A hot-swap drive carrier must be earthed all along its sides where it passes through the steel front of a server. This part makes the contact.

Datum: the carrier's middle; depths are forward from the front wall of its steel tray.
- The part is held between that wall and a plastic front 14.4 mm wide, which narrows evenly to 14.1 mm at depth 14.6, by 2.2 mm screws at heights 0 and 13.
- The server's opening has its edges 8.05 mm to each side, in 0.8 mm sheet, at depths 12.2 to 13. In one of the two bays a flat steel wall stands 7.8 mm to one side instead.
- Air windows in the plastic front, 9.6 × 4.4 mm, at heights -9.4, 6.5, 19.5 and 27 must stay open, as must the tray's openings at -18.
- Stay above height -23, clear of a button's spring.
- Slide in and out many times without catching.
- 40,000 a year.

Many light contacts seal better than a few stiff ones, so I bend one piece of stainless spring strip, 0.2 mm thick, into a channel and slit its sides. Each side has nine fingers, 4 mm wide with 2 mm slits, over a height of 52 mm.

Each finger bows outward to 8.23 mm, and its crest lies at depth 12.6, in the middle of the sheet's thickness. The opening presses it in by 0.18 mm. With 9.5 mm of free length that takes about 0.3 N per finger, or 3 N a side, at roughly 110 MPa. Against the closer wall a free finger would bend 0.43 mm, at about 270 MPa, still easy for hard strip. But its tip meets the plastic front after about 0.26 mm, which makes it much stiffer, so the fit in that bay is to be tested.

Toward the tray the bow falls away at only 7°, so the fingers ride in gently. Their tips curl back to 7.6 mm, inside the opening, and can't hook on its edge when the carrier comes out.

The web between the sides is clamped by the two screws and has windows of 10.2 × 4.6 mm for the air. A progressive die makes it all.

The part in CadQuery (millimetres):

```python
"""Carrier fingers. Earths the carrier in the server's opening.

x and z are from the carrier's middle. y runs backward, and the tray's front wall is at y = 18: a depth is 18 - y.
"""

import cadquery as cq

MOUTH_Y = 5
DRIVE_T = 15
TRAY_Y = 18
FINGER_T = 0.2
RING_Z = -9.4
FRAME_SCREWS, CARRIER_VENTS = [(0, 0), (0, 13)], (6.5, 19.5, 27)


def bent(points, t, r, depth):
    """Sheet along a middle line, with inside radius r."""
    line = [cq.Vector(*p) for p in points]
    runs = [(b - a).normalized() for a, b in zip(line, line[1:])]
    normals = [cq.Vector(-d.y, d.x, 0) for d in runs]
    normals = [normals[0], *normals, normals[-1]]
    steps = [(m + n) * (t / 2 / (1 + m.dot(n))) for m, n in zip(normals, normals[1:])]
    left = [p + s for p, s in zip(line, steps)]
    right = [p - s for p, s in zip(line, steps)]

    inside, outside = [], []
    for i in range(1, len(line) - 1):
        turns_left = normals[i].cross(normals[i + 1]).z > 0
        inside.append(left[i] if turns_left else right[i])
        outside.append(right[i] if turns_left else left[i])

    sheet = cq.Workplane("XY").polyline(left + right[::-1]).close().extrude(depth)
    middle = cq.Vector(0, 0, depth / 2)
    # the inside of each bend first, so that the sheet never gets too thin
    for radius, corners in ((r, inside), (r + t, outside)):
        sheet = (
            sheet.edges("|Z")
            .filter(lambda e: any((e.Center() - c - middle).Length < 0.001 for c in corners))
            .fillet(radius)
        )
    return sheet


def mirrored(half):
    """An outline that is symmetric about its second axis."""
    return half + [(-u, *rest) for u, *rest in reversed(half)]


x, y = DRIVE_T / 2 + FINGER_T / 2, TRAY_Y - FINGER_T / 2
side = [(x - 0.1, 3.4), (x + 0.55, MOUTH_Y + 0.4), (x, 10), (x, y)]
fingers = bent(mirrored(side), FINGER_T, 4 * FINGER_T, 52).translate((0, 0, -22))

slots = (
    cq.Workplane("XZ")
    .pushPoints([(0, z) for z in range(-17, 29, 6)])
    .rect(20, 2)
    .extrude(-(y - 3))
)
holes = (
    cq.Workplane("XZ", origin=(0, TRAY_Y, 0))
    .pushPoints(FRAME_SCREWS)
    .circle(2.4 / 2)
    .extrude(FINGER_T)
)
windows = (
    cq.Workplane("XZ", origin=(0, TRAY_Y, 0))
    .pushPoints([(0, z) for z in (*CARRIER_VENTS, RING_Z, -18)])
    .rect(10.2, 4.6)
    .extrude(FINGER_T)
    .edges("|Y")
    .fillet(0.4)
)

result = fingers.cut(slots).cut(holes).cut(windows)
```
